At the surface this upright fin lifts the antenna of a nearly submerged vehicle out of the water. Heights are from the fin's lower edge, which stands 25 mm above the waterline.
- Antenna: flat, 55.6 × 149.6 × 5 mm with 6 mm corner radii, glued in, at least 100 mm clear of the water, with two 3.6 mm coaxial leads from below. Nothing may screen it.
- Beacon on top: 18 × 120 mm, two M3 screws 50 mm apart, at least 250 mm above the water.
- Foot: held between two metal angles that reach 28 mm up, by two M8 bolts 48 mm apart at height 14.
- Little drag in forward motion. Side flow of 1 m/s gives about 26 N.
- Fresh water and sea; five a year.

Metal would screen the antenna, so the fin is phenolic laminate, profiled and pocketed on a mill from 10 mm sheet.

Its section is a wing's: 140 mm of chord, an elliptic nose, flat sides from 20 to 88 mm, and a taper to a 1.6 mm edge. The flat sides matter, because the antenna's 56 mm pocket and both foot bolts have to fall within them.

The pocket is 5 mm deep, so the antenna lies flush and 5 mm of laminate stays behind it. It begins at height 140, which puts the antenna 165 mm above the water. A groove 8 mm wide and 4 deep brings both leads up from height 34, just above the angles.

The fin is 308 mm high, so the beacon stands 333 mm up. Above the pocket 18 mm of solid laminate remains for the beacon's two blind M3 threads.

The part in CadQuery (millimetres):

```python
"""Dorsal fin, drawn lying down: x runs aft from its leading edge, y is the height from its lower edge, and z points to port."""

import math
import cadquery as cq

PITCH = {3: 0.5, 4: 0.7, 5: 0.8, 6: 1.0, 8: 1.25, 10: 1.5, 12: 1.75}
CLEARANCE = {3: 3.4, 4: 4.5, 5: 5.5, 6: 6.6, 8: 9.0, 10: 11.0}
POINT = 0.3  # length of a drill's point, in diameters
RUN_OUT = 3  # pitches drilled beyond a blind thread

CHORD = 140
WING_T = 10
WING_NOSE, WING_FLAT, WING_EDGE = 20, 88, 1.6  # section
WING_BOLT_X = (30, 78)
WING_BOLT_Y = 14
WING_DOWEL_X = sum(WING_BOLT_X) / 2
BLADE_HEIGHT = 308
ANTENNA, ANTENNA_Y, ANTENNA_GROOVE = (56, 150, 5), 215, (8, 4, 34)  # let into the dorsal fin's port face, 0.17 m clear of the water when surfaced; groove: width, depth, from
FIN_BEACON_SCREWS = [(85, 0), (35, 0)]


def blade_section():
    """The wings' section in the XZ plane: an elliptic nose, flat sides and a long taper."""
    half, edge = WING_T / 2, WING_EDGE / 2
    run, drop = CHORD - WING_FLAT, half - edge
    radius = (run**2 + drop**2) / (2 * drop)
    angle = math.asin(run / radius) / 2
    mid_x = WING_FLAT + radius * math.sin(angle)
    mid_z = half - radius * (1 - math.cos(angle))
    return (
        cq.Workplane("XZ")
        .moveTo(WING_NOSE, half)
        .ellipseArc(WING_NOSE, half, 90, 270)
        .lineTo(WING_FLAT, -half)
        .threePointArc((mid_x, -mid_z), (CHORD, -edge))
        .lineTo(CHORD, edge)
        .threePointArc((mid_x, mid_z), (WING_FLAT, half))
        .close()
    )


def antenna_recesses():
    """The pocket and the leads' groove, on the fin's port face."""
    width, depth, start = ANTENNA_GROOVE
    length = ANTENNA_Y - ANTENNA[1] / 2 - start + width
    pocket = (
        cq.Workplane("XY", origin=(WING_DOWEL_X, ANTENNA_Y, WING_T / 2 - ANTENNA[2]))
        .box(*ANTENNA, centered=(True, True, False))
        .edges("|Z")
        .fillet(6)
    )
    groove = (
        cq.Workplane("XY", origin=(WING_DOWEL_X, start, WING_T / 2 - depth))
        .box(width, length, depth, centered=(True, False, False))
        .edges("|Z")
        .fillet(3.5)
    )
    return pocket, groove


def blade_tip_hole(x, m=3, depth=10):
    """A blind tapped hole, down from the blade's tip."""
    core = m - PITCH[m]
    deep = depth + RUN_OUT * PITCH[m]
    return (
        cq.Workplane("XY", origin=(x, BLADE_HEIGHT, 0))
        .polyline([
            (0, 0),
            (m / 2, 0),
            (m / 2, -depth),
            (core / 2, -depth),
            (core / 2, -deep),
            (0, -deep - POINT * core),
        ])
        .close()
        .revolve(360, (0, 0), (0, 1))
    )


wing_bolts = (
    cq.Workplane("XY", origin=(0, 0, -WING_T / 2))
    .pushPoints([(x, WING_BOLT_Y) for x in WING_BOLT_X])
    .circle(CLEARANCE[8] / 2)
    .extrude(WING_T)
)

part = blade_section().extrude(-BLADE_HEIGHT)
for recess in antenna_recesses():
    part = part.cut(recess)
part = part.cut(wing_bolts)
for x, _ in FIN_BEACON_SCREWS:
    part = part.cut(blade_tip_hole(x))

result = part
```
